Near each end, a conveyor's 90 mm wide aluminium beam is carried by a leg of 60 x 60 mm steel tube, and this part joins the two, 40 a year. Its upper side meets the beam's flat underside, 10 mm above the leg's sawn end; along the beam's middle runs a slot with a 3 mm lip and nuts for two M8 x 20 screws, which come from below, 45 mm before and behind the leg's axis. Drive, belt and goods press with 300 N, up to 150 mm beyond that axis, in a dry hall.

A plate welded on the leg fills the 10 mm and closes the tube. With the 3 mm lip, an M8 x 20 screw has 7 mm left for its nut.

The screws lie outside the leg so that a key can reach them. At 45 mm their axes are 15 mm clear of the tube, and a 13 mm head still leaves 8.5 mm. The plate is 120 mm long, which leaves 10.5 mm of steel beyond each 9 mm hole, and 80 mm wide, which leaves 10 mm beside the leg for the weld.

The load hangs 90 mm beyond the plate's end. Tipping about that end, 105 mm from the far screw, it pulls the screw with 300 x 90 / 105 = 260 N and presses on the end with 560 N. Over the 30 mm to the leg this bends the plate with 13 MPa.

S235 is cut by laser with 8 mm corners, drilled, welded and powder coated.

The part in CadQuery (millimetres):

```python
"""Stand top."""

import cadquery as cq

CLEAR = {2.5: 2.9, 3: 3.4, 4: 4.5, 5: 5.5, 6: 6.6, 8: 9, 10: 11}  # ISO 273, medium
T_NUT_PITCH = 90
BRACKET_L = 114
BRACKET_T = 10
STAND_TOP_W = 80

result = (
    cq.Workplane("XY")
    .box(BRACKET_L + 6, STAND_TOP_W, BRACKET_T, centered=(True, True, False))
    .edges("|Z")
    .fillet(8)
    .faces(">Z")
    .workplane(origin=(0, 0, BRACKET_T))
    .rarray(T_NUT_PITCH, 1, 2, 1)
    .hole(CLEAR[8])
)
```
